- Holds a large condenser lens and its lamp in line over a cell culture plate, on an arm that slides 70 mm aside for dosing.
- The arm is 8 mm thick with an 85 mm hole. Its top is z = 0 and the hole's axis is the datum.
- Lens: 80 mm across, 24 thick, 250 g, flat side down at z = -44.5. At least 76 mm must stay open under it.
- Lamp: a disc of 84 mm, 7 thick. Its face belongs in the focal plane, 50 mm over the lens's crown.
- The chamber's lid lies at z = -49 and must not be touched while the arm slides. A cover's underside is at z = 49.
- On the same arm, 70 mm away, stands another holder, 42 mm wide.
- Stray light must be kept down.
- 120 a year.

Lens and lamp share one axis and one distance, so a single turned tube sets both: the lens's seat at z = -44.5 and the lamp's at -44.5 + 24 + 50 = 29.5.

The bore is a straight 80.2 mm. The lens goes in from above and slides down onto a ledge that is 2.1 mm wide and leaves 76 mm open. The ledge is 2 mm thick, so the tube ends at z = -46.5 and passes 2.5 mm over the lid.

Outside, the lower part is 84.94 mm and slips into the arm's hole. Above the arm it grows to 89 mm. That shoulder carries the weight and sets the height, and still leaves 4.5 mm to the neighbouring holder. The wall is 2.4 mm below the shoulder and 4.4 mm above it.

The lamp drops into a recess 2 mm deep at the top.

6061-T6, turned from both ends and anodised black, keeps it light for the arm and dark inside.

The model, in build123d:

```python
"""Condenser cell."""

from build123d import *

LEAD_IN = 0.5
BOND = 0.1  # glue line


def outline(*corners):
    """A sketch through corners (x, y) or (x, y, radius)."""
    with BuildSketch() as shape:
        Polygon(*[c[:2] for c in corners], align=None)
        for x, y, r in (c for c in corners if len(c) == 3):
            fillet(shape.vertices().sort_by_distance((x, y, 0))[0], r)
    return shape.sketch if shape.face().normal_at().Z > 0 else Sketch([-shape.face()])


def turned(*corners):
    """The half section through corners (r, z), to be revolved about z."""
    return Plane.XZ * outline(*corners)


ROOF_Z = 578
SLIDE_TOP = 41
ARM_T = 8
CONDENSER, CONDENSER_CLEAR, CONDENSER_Z = (50, 80, 24), 76, ROOF_Z + 4.5  # focal length, diameter and thickness; 83 over the cells it lights them at NA 0.41
LIGHT_D = 84
CONDENSER_CELL_D, CONDENSER_SEAT = CONDENSER[1] + 5, CONDENSER_Z - ROOF_Z - SLIDE_TOP - ARM_T
LIGHT_SEAT = CONDENSER_SEAT + CONDENSER[2] + CONDENSER[0]
CONDENSER_SECTION = [(CONDENSER_CELL_D / 2 - 0.03 - LEAD_IN, CONDENSER_SEAT - 2), (CONDENSER_CELL_D / 2 - 0.03, CONDENSER_SEAT - 2 + LEAD_IN), (CONDENSER_CELL_D / 2 - 0.03, 0), (CONDENSER_CELL_D / 2 + 2, 0),
                     (CONDENSER_CELL_D / 2 + 2, LIGHT_SEAT + 2), (LIGHT_D / 2 + 0.05, LIGHT_SEAT + 2), (LIGHT_D / 2 + 0.05, LIGHT_SEAT), (CONDENSER[1] / 2 + BOND, LIGHT_SEAT),
                     (CONDENSER[1] / 2 + BOND, CONDENSER_SEAT), (CONDENSER_CLEAR / 2, CONDENSER_SEAT), (CONDENSER_CLEAR / 2, CONDENSER_SEAT - 2)]
section = CONDENSER_SECTION

with BuildPart() as piece:
    revolve(turned(*section), Axis.Z)

result = piece.part
```
